This plate joins a stepper motor to the base of a small linear slide and keeps the motor's 6 mm lead screw in line with the guide. From the slide's underside, the screw axis is 20 mm up. The motor is 28 mm square, with a pilot 21.96 mm across and 2 mm long, and four M2.5 threads on a 23 mm square. On the other side, the base's floor enters the plate by 0.5 mm, with a ledge at 5.3 mm height. At 3 mm height it has a keyway 2.52 mm wide and 4.5 mm long, with an M2.5 thread 10 mm to either side. The carriage may run into the inner face, so that must stay clear. Thrust reaches 130 N either way along the screw, and 4 W of motor heat should pass into the base. Technicians refit the drive without gauges. Allow 35 mm of width and 38 mm of height. We need 1,500 a year.

Two fits decide this plate: motor pilot to screw axis, and screw axis to base. I mill it from 6061-T6 bar, which also conducts the heat. The 22 mm pilot seat and the 8 mm screw way are cut in one set-up, and the second set-up is zeroed on that way to cut the rebate and dowel hole.

The plate is 30 x 34 x 5.5 mm, as high as the motor's top. The seat is 2.2 mm deep, so the motor bears on its face and not on the pilot's end. Four counterbores, 3 mm deep, sink the motor's screw heads below the inner face and leave 2.5 mm under them. The upper two just open at the top edge.

The two base screws sit in counterbores that end 5.5 mm up. The motor's underside is at 6 mm, so a key reaches them beneath it. A stall pries on them with 130 x 20 / 3 = 870 N, against about 2,400 N of clamping at 0.6 N m.

The part in FreeCAD (millimetres):

```python
"""Motor plate."""

import math

import FreeCAD as App
import Part
from FreeCAD import Vector

WIDTH = 30
AXIS_H = 20  # screw axis above the underside
LEAD_IN = 0.3  # chamfer on the pilot seat and the dowel's hole
CLEARANCE = {2.5: 2.9, 3: 3.4}
COUNTERBORE = {2.5: 5, 3: 6}
TONGUE, LEDGE_H = 0.5, 5.3  # the base's floor runs this far into the plate, which rests on its top and bears on its end
PLATE_T = 5.5
PLATE_CHAMFER = 0.5
MOTOR_PLATE_H, MOTOR_PLATE_R = 34, 2
SCREW_WAY_D = 8  # where the lead screw passes the motor plate and the carriage
PLATE_SCREW = 2.5
PLATE_SCREW_PITCH, PLATE_SCREW_H, PLATE_BORE_DEPTH = 20, 3, 2.7
DOWEL_D = 2.5
DOWEL_DEPTH = 3
DOWEL_DRILL, DOWEL_RUN_OUT = 2.4, 0.5  # drilled beyond the reamer
PRESS = 0.01  # the dowel's hole is so much smaller than the dowel
MOTOR_PITCH = 23
PILOT_D = 22
PILOT_SEAT_DEPTH = 2.2
MOTOR_SCREW = 2.5
MOTOR_BORE_D = 5.2
MOTOR_BORE_DEPTH = 3


def grid(pitch_x, pitch_y):
    """Four places on a rectangle about the origin."""
    return [(sx * pitch_x / 2, sy * pitch_y / 2) for sx, sy in ((-1, -1), (1, -1), (1, 1), (-1, 1))]


MOTOR_PLACES = grid(MOTOR_PITCH, MOTOR_PITCH)
PLATE_SCREW_PLACES = [(side * PLATE_SCREW_PITCH / 2, PLATE_SCREW_H - AXIS_H) for side in (-1, 1)]
DOWEL_PLACE = (0, PLATE_SCREW_H - AXIS_H)


def end_plate(outline):
    """The plate with the rebate for the base's tongue, the dowel's hole and two screw holes. Origin: the screw axis on the inner face, 20 above the underside; y is up, and z points to the motor."""
    plate = outline.extrude(Vector(0, 0, PLATE_T))
    plate = plate.cut(Part.makeBox(WIDTH, LEDGE_H, TONGUE, Vector(-WIDTH / 2, -AXIS_H, 0)))

    mouth = Vector(*DOWEL_PLACE, TONGUE)
    dowel_r = (DOWEL_D - PRESS) / 2
    sink_r = DOWEL_D / 2 + LEAD_IN
    plate = plate.cut(Part.makeCylinder(dowel_r, DOWEL_DEPTH, mouth))
    plate = plate.cut(Part.makeCone(sink_r, dowel_r, sink_r - dowel_r, mouth))
    plate = plate.cut(Part.makeCylinder(DOWEL_DRILL / 2, DOWEL_DEPTH + DOWEL_RUN_OUT, mouth))

    for x, y in PLATE_SCREW_PLACES:
        plate = plate.cut(Part.makeCylinder(CLEARANCE[PLATE_SCREW] / 2, PLATE_T, Vector(x, y, 0)))
        bore_base = Vector(x, y, PLATE_T - PLATE_BORE_DEPTH)
        plate = plate.cut(Part.makeCylinder(COUNTERBORE[PLATE_SCREW] / 2, PLATE_BORE_DEPTH, bore_base))
    return plate


def motor_plate_outline():
    x = WIDTH / 2
    bottom, top = -AXIS_H, MOTOR_PLATE_H - AXIS_H
    r, c = MOTOR_PLATE_R, PLATE_CHAMFER
    m = r * (1 - math.sqrt(0.5))  # from the corner to the middle of its arc, along x and y
    right = Part.Arc(Vector(x, top - r, 0), Vector(x - m, top - m, 0), Vector(x - r, top, 0)).toShape()
    left = Part.Arc(Vector(-x + r, top, 0), Vector(-x + m, top - m, 0), Vector(-x, top - r, 0)).toShape()
    across = Part.makeLine(Vector(x - r, top, 0), Vector(-x + r, top, 0))
    lower = Part.makePolygon([
        Vector(-x, top - r, 0),
        Vector(-x, bottom + c, 0),
        Vector(-x + c, bottom, 0),
        Vector(x - c, bottom, 0),
        Vector(x, bottom + c, 0),
        Vector(x, top - r, 0),
    ])
    return Part.Face(Part.Wire([right, across, left] + lower.Edges))


plate = end_plate(motor_plate_outline())
plate = plate.cut(Part.makeCylinder(SCREW_WAY_D / 2, PLATE_T))
plate = plate.cut(Part.makeCylinder(PILOT_D / 2, PILOT_SEAT_DEPTH, Vector(0, 0, PLATE_T - PILOT_SEAT_DEPTH)))  # NEMA 11 pilot
plate = plate.cut(Part.makeCone(PILOT_D / 2, PILOT_D / 2 + LEAD_IN, LEAD_IN, Vector(0, 0, PLATE_T - LEAD_IN)))
for x, y in MOTOR_PLACES:
    plate = plate.cut(Part.makeCylinder(CLEARANCE[MOTOR_SCREW] / 2, PLATE_T, Vector(x, y, 0)))
    plate = plate.cut(Part.makeCylinder(MOTOR_BORE_D / 2, MOTOR_BORE_DEPTH, Vector(x, y, 0)))

result = plate.removeSplitter()
Part.show(result)
```
